A servo turns this head, which holds a robot's ultrasonic ranger and a weather sensor. Datum: pan axis and the head's underside, mm.

- Servo horn: hub 7.2 diameter, one arm forward to a 3.6 round tip at 11. Its top lies 2.5 up. An M2 × 8 screw from above enters the servo's thread, which begins 1.2 below the horn's top.
- Ranger: board 45 × 20 × 1.6, front face 20 ahead, middle 11 up, holes of 2 on 41 × 16.5. Solder tails stand 2 behind it.
- Weather sensor: board 13 × 1.6 × 14, front face 15.4 ahead. Its plug, 12.3 × 4.5, enters from above, 14.2 to 18.7 ahead, and ends 21 up. It needs room air.
- A cover strip, 9 wide, will lie on top over the screw.
- Load: 5 N from the robot's front on the ranger, up to 38 off the axis when the head is turned.
- Needed: one a year.

Pegs, pockets and a hollow in a single piece call for a print, here in PLA. It is printed on its back, so that the open front and the pegs point up without support.

The ranger closes the front. Four 1.6 mm pegs enter its holes, and the face behind it is relieved 2.5 mm for the 2 mm tails. The body is 43 mm wide, 24 mm high and 23.5 mm deep.

Torque reaches the horn by form: a recess of its own outline, 2.5 mm deep. 5 N × 38 mm = 190 N mm asks about 17 N at the arm's tip.

A 9 mm wide post inside backs the weather sensor and surrounds the screw's way. The screw clamps 3 mm of the head, so 8 − 3 − 1.2 = 3.8 mm enter the servo. A 4.8 mm way from the top passes the driver.

Four slots in the rear wall let air in. A 13 mm notch takes the sensor's plug, and a 1 mm groove seats the strip.

CAD program (CadQuery, mm):

```python
"""Head. The origin is on the pan axis, in the underside. The ranger closes its open front."""

import math

import cadquery as cq

LEAD_IN = 0.4
HEAD_W = 43
HEAD_BACK_W = 39
HEAD_D = 23.5
HEAD_H = 24
HEAD_R = 5
HEAD_EDGE = 3
HEAD_WALL = 2
RIDGE_W = 9
RIDGE_SEAT = 1  # the ridge lies in a groove and covers the way to the horn's screw
DRIVER_WAY = 4.8
HORN_CLAMP = 3  # of the head's floor, under the horn's screw
RELIEF = ((39, 11), (12, 19))  # behind the solder tails of the ranger's cans and header
RELIEF_DEPTH = 2.5
ROOM_W = 34
ROOM_Z = (4.5, 20)
NOTCH_W = 13
VENT = (2, 8)
VENT_X = (-13, -8, 8, 13)
PEG_D = 1.6
PRINT_PLAY = 0.2
RANGER_T = 1.6
RANGER_AHEAD = 20  # its face before the pan axis
RANGER_Z = 11  # its middle above the head's underside
RANGER_HOLES = (41, 16.5)
HEADER_T = 2.5
HEAD_FACE = RANGER_T - RANGER_AHEAD
WEATHER_Y = HEAD_FACE + HEADER_T + 0.5  # face of the weather sensor
WEATHER = (13, 1.6, 14)
HEAD_PLUG_Y = WEATHER_Y - HEADER_T / 2
HORN_HUB = 7.2
HORN_TIP = 3.6
HORN_REACH = 11
HORN_SEAT = 2.5
XH_PLUG_T = 4.1
XH_KEY = 0.4
M2_CLEAR = 2.4


def horn_outline(play):
    """The servo's single-arm horn, along +x."""
    hub, tip = HORN_HUB / 2 + play, HORN_TIP / 2 + play
    return (
        cq.Sketch()
        .circle(hub)
        .push([(HORN_REACH, 0)])
        .circle(tip)
        .reset()
        .polygon([(0, -hub + 1), (HORN_REACH, -tip), (HORN_REACH, tip), (0, hub - 1), (0, -hub + 1)])
        .clean()
    )


def head_outline(width):
    return (
        cq.Sketch()
        .push([(0, HEAD_H / 2)])
        .rect(width, HEAD_H)
        .reset()
        .vertices(">Y")
        .fillet(HEAD_R)
        .reset()
        .vertices("<Y")
        .fillet(1)
    )


def rounded_rect(width, height):
    return cq.Sketch().rect(width, height).vertices().fillet(1)


NOTCH_BACK = HEAD_PLUG_Y + XH_PLUG_T / 2 + XH_KEY + PRINT_PLAY

front = cq.Plane.named("XZ", origin=(0, HEAD_FACE, 0))
head = (
    cq.Workplane(front)
    .placeSketch(
        head_outline(HEAD_W),
        head_outline(HEAD_BACK_W).moved(cq.Location(cq.Vector(0, 0, -HEAD_D))),
    )
    .loft(ruled=True)
)

# the front rolls back above the ranger
roll_y, roll_z = HEAD_FACE + HEAD_EDGE, HEAD_H - HEAD_EDGE
roll = (
    cq.Workplane("YZ")
    .moveTo(HEAD_FACE, roll_z)
    .threePointArc(
        (roll_y - HEAD_EDGE / math.sqrt(2), roll_z + HEAD_EDGE / math.sqrt(2)),
        (roll_y, HEAD_H),
    )
    .lineTo(roll_y, HEAD_H + HEAD_EDGE)
    .lineTo(HEAD_FACE - HEAD_EDGE, HEAD_H + HEAD_EDGE)
    .lineTo(HEAD_FACE - HEAD_EDGE, roll_z)
    .close()
    .extrude(HEAD_W, both=True)
)
head = head.cut(roll).faces(">Y").edges().chamfer(0.5)

room = (
    cq.Workplane(front)
    .pushPoints([(0, sum(ROOM_Z) / 2)])
    .placeSketch(rounded_rect(ROOM_W, ROOM_Z[1] - ROOM_Z[0]))
    .extrude(HEAD_WALL - HEAD_D)
)
head = head.cut(room)
for size in RELIEF:
    head = head.cut(
        cq.Workplane(front)
        .pushPoints([(0, RANGER_Z)])
        .placeSketch(rounded_rect(*size))
        .extrude(-RELIEF_DEPTH)
    )

# the weather sensor's seat
post = WEATHER_Y + WEATHER[1]
head = head.union(
    cq.Workplane(origin=(0, post, ROOM_Z[0])).box(
        RIDGE_W, HEAD_FACE + HEAD_D - HEAD_WALL - post, WEATHER[2] - 2, centered=(True, False, False)
    )
)
# the notch for its plug
head = head.cut(
    cq.Workplane(origin=(0, NOTCH_BACK - HEAD_D, ROOM_Z[1])).box(
        NOTCH_W, HEAD_D, HEAD_H, centered=(True, False, False)
    )
)
vents = (
    cq.Workplane("XZ", origin=(0, HEAD_FACE + HEAD_D, 0))
    .pushPoints([(x, sum(ROOM_Z) / 2) for x in VENT_X])
    .slot2D(VENT[1], VENT[0], 90)
    .extrude(HEAD_WALL)
)
head = head.cut(vents)

# pegs for the ranger's corner holes
pegs = (
    cq.Workplane("XZ", origin=(0, HEAD_FACE, RANGER_Z))
    .rarray(*RANGER_HOLES, 2, 2)
    .circle(PEG_D / 2)
    .extrude(RANGER_T + LEAD_IN)
)
head = head.union(pegs).edges("<Y").chamfer(0.3)

# the horn's seat
horn = (
    cq.Workplane()
    .placeSketch(horn_outline(PRINT_PLAY))
    .extrude(HORN_SEAT)
    .rotate((0, 0, 0), (0, 0, 1), -90)
)
head = (
    head.cut(horn)
    .faces(">Z")
    .workplane(origin=(0, 0, HEAD_H))
    .cboreHole(M2_CLEAR, DRIVER_WAY, HEAD_H - HORN_SEAT - HORN_CLAMP)
)
head = head.cut(
    cq.Workplane(origin=(0, 0, HEAD_H - RIDGE_SEAT)).box(
        RIDGE_W + 2 * PRINT_PLAY, 2 * HEAD_D, RIDGE_SEAT, centered=(True, True, False)
    )
)

result = head
```
